On the wrists of a robot arm, a ring of countersunk screws joins each pair of pieces. Customers' hands and sleeves pass over it, and dust and splashes reach it. Something must cover the screws, and come off by hand for service.

- Seat: two pieces meet flush on a 78 mm cylinder. On one side of their seam, eight M4 heads are centred 6 mm away, in countersinks about 9.6 mm across. The cylinder is free there for 11.5 mm from the seam.
- On the other side only 2.8 mm of cylinder is free. Then comes a 1 mm plastic slide ring, also 78 mm across, which turns with the seat; 0.2 mm beyond it the next housing turns against them.
- That housing's barrel is 84 mm across, and the cover should not stand out beyond it.
- There are four such places on each arm (at one of them a fixed cone follows, with no gap), so 400 a year.

A plain elastic sleeve covers the screws and the seam at once, and needs no fixing of its own. Silicone stays elastic and wipes clean. Cut from extruded sleeve, it needs no mould.

The bore is 76.4 mm when free. On the 78 mm seat it is stretched by 2%, enough to stay put and little enough to roll off by hand. A wall of 2.5 mm brings the outside to about 83 mm, just under the 84 mm barrel.

The width is 14.2 mm when free, cut to within 0.2 mm. From the seam, 11.4 mm is meant for the screws, whose countersinks end at 10.8 mm. The other 2.8 mm covers the free ring and stops at the slide ring, 1.2 mm short of the turning housing, so that the housing doesn't rub on it. There is little spare width, so the fitter must push the band up to that edge.

The width allows for the stretch and the cut. Stretched by 2% round its seat, the band loses about 1% of its width, or 0.14 mm. On the seat it then ends 11.1 to 11.5 mm from the seam, past the countersinks and still on the free cylinder. A band 13.7 mm wide would end a few hundredths of a millimetre short of the countersinks' edge, even if it were cut exactly.

The model, in build123d:

```python
"""Small band, at its free size. z = 0 is its end over the screws; the seam lies at z = 11.4."""

from build123d import *

SUNK_HEAD = 2.24  # ISO 10642 head, in thread diameters
BOARD_T = 1.6


class Joint:
    """What both joint sizes share. z is the axis, the output points to -z and the side port to +x."""

    slant = 18  # of the seam under the cap
    seam_gap, flange_ring, slide_ring_t = 1.2, 2.8, 1
    band_t, band_stretch = 2.5, 0.02
    cap_wall, cap_draft, cap_floor, cap_counterbore = 2.5, 1, 3, 6.2
    gasket_t, gasket_gap = 2, 1.35  # closed-cell foam, squeezed by a third
    dowel_d, dowel_l = 3, 8
    post_angles, shield_screw_angles = (60, 180, 300), (90, 270)
    bearing_w, spring_h, shield_t, shield_hub = 7, 0.8, 4, 9
    upper_post, cap_post, flexure_t, encoder_h, ring_h, head_h = 10, 5, 1, 7, 3, 3
    hub_wall, tube_wall, brake_hub_l, disc_t = 3, 1, 10, 3
    tube_gap, tube_lead_in, tube_lead_angle = 2, 0.45, 20  # under the flexure plate, and off the radius at the tube's ends
    # with the cap off, a finger reaches under the board where the rim is low, from 90 to 270 degrees
    port_data_angle, port_bus_angle, lever_angle, brake_lead_angle, motor_angle = 90, 135, 160, 205, 240
    tube_bus_angle, tube_data_angle, encoder_lead_angle = 0, -42, 85  # on top of the board

    def __init__(self):
        self.out = -self.face + self.seam_gap + self.flange_ring
        self.dowel_r = (self.seam_d + self.spigot_d) / 4
        self.reducer_z = self.face + self.reducer_screw + 1
        self.shoulder_z = self.reducer_z + self.reducer_flange
        self.cam_z = self.web_z - 2 - self.cam_l
        self.brake_z = self.shield_z + self.shield_hub
        self.bearing_levels = (self.web_z, self.brake_z - self.bearing_w)
        self.board_z = self.shield_z + self.shield_t + self.lower_post
        self.ring_z = self.board_z - self.head_h - 1 - self.ring_h
        self.flexure_z = self.board_z + BOARD_T + self.upper_post
        self.boss_z = self.flexure_z + self.flexure_t + self.cap_post
        self.flange_floor = self.face + 2 - self.flange_t
        self.tube_z, self.tube_bore = self.flange_floor + BUSH_L, self.tube_d - 2 * self.tube_wall
        self.tube_top = self.flexure_z - self.tube_gap
        self.set_screw_z = self.flexure_z - self.encoder_h + 2.2


class Small(Joint):
    """The three wrist joints: a flat strain wave unit size 17, outside as the CSD-17-2UH, ordered with its bores opened for the cable tube."""

    name = "Small"
    barrel_d, seam_d, face, taper, port = 84, 78, -46, 18, 56
    seam_z, cap_d, cap_top, cap_edge = 32, 86, 72, (5, 6)
    spigot_d, spigot_l, spigot_bore, port_screw, port_screws, port_screw_l = 66, 12, 52, 4, 8, 12
    # the inside
    mouth_d, room_d, core_d, core_x, sleeve_d = 69, 76, 61, 26, 69
    reducer_d, reducer_flange, reducer_pilot, reducer_pilot_l = 62, 14, 48, 9
    reducer_pcd, reducer_screw, reducer_screws, reducer_screw_l = 56, 3, 10, 20
    output_d, output_pilot, output_pcd, output_screw, output_screws, output_screw_l = 48, 26, 38, 4, 6, 14
    cup_d, cam_l, flange_t = 44, 8, 7
    web_z, web_top, bearing = -17, -8, (20, 32)
    stator_d, stator_bore, stack_z, stack_l, end_turns = 60, 36, -3, 13, 4
    shield_z, register_l, notch_x, notch_w = 17, 2, 25, 36
    brake_d, brake_h, brake_pcd, brake_screw_l = 48, 11, 41, 20
    shaft_bore, magnet_seat, tube_d, seal_d, seal_w = 15.5, 23.5, 14, 20, 3
    post_r, lower_post, board_d = 34, 25, 77
    ring_d, encoder_d, encoder_screws = 32, 34, 27
    socket, socket_r, bus_r, data_r, motor_lead_d = (10, 6, 15.5), 30.5, 25, 33.5, 3
    pin_pitch, pin_rows, pin_hole = 2.5, (0,), 1.2  # Molex Nano-Fit


BUSH_L = 4
SMALL = Small()


def half_section(outline):
    """The sketch that a round piece is revolved from: (radius, z) corners, with a chamfer as third number."""
    points = []
    for before, (r, z, *edge), after in zip(outline[-1:] + outline, outline, outline[1:] + outline[:1]):
        corner = Vector(r, z)
        points += [corner + (Vector(*to[:2]) - corner).normalized() * edge[0] for to in (before, after)] if edge else [corner]
    with BuildSketch(Plane.XZ) as section:
        Polygon(*points, align=None)
    return section.sketch


def ring(outside, bore, length, z=0):
    with BuildPart() as part:
        revolve(half_section([(bore / 2, z), (outside / 2, z), (outside / 2, z + length), (bore / 2, z + length)]), Axis.Z)
    return part.part


def band_width(j):
    return j.spigot_l / 2 + SUNK_HEAD * j.port_screw / 2 + 0.92  # 0.3 for the sunk heads, the rest for the stretch, which narrows a band, and the cut


j = SMALL
d = SMALL.seam_d
width = band_width(SMALL) + SMALL.flange_ring

bore = round(d * (1 - j.band_stretch), 1)

result = ring(bore + 2 * j.band_t, bore, width)
```
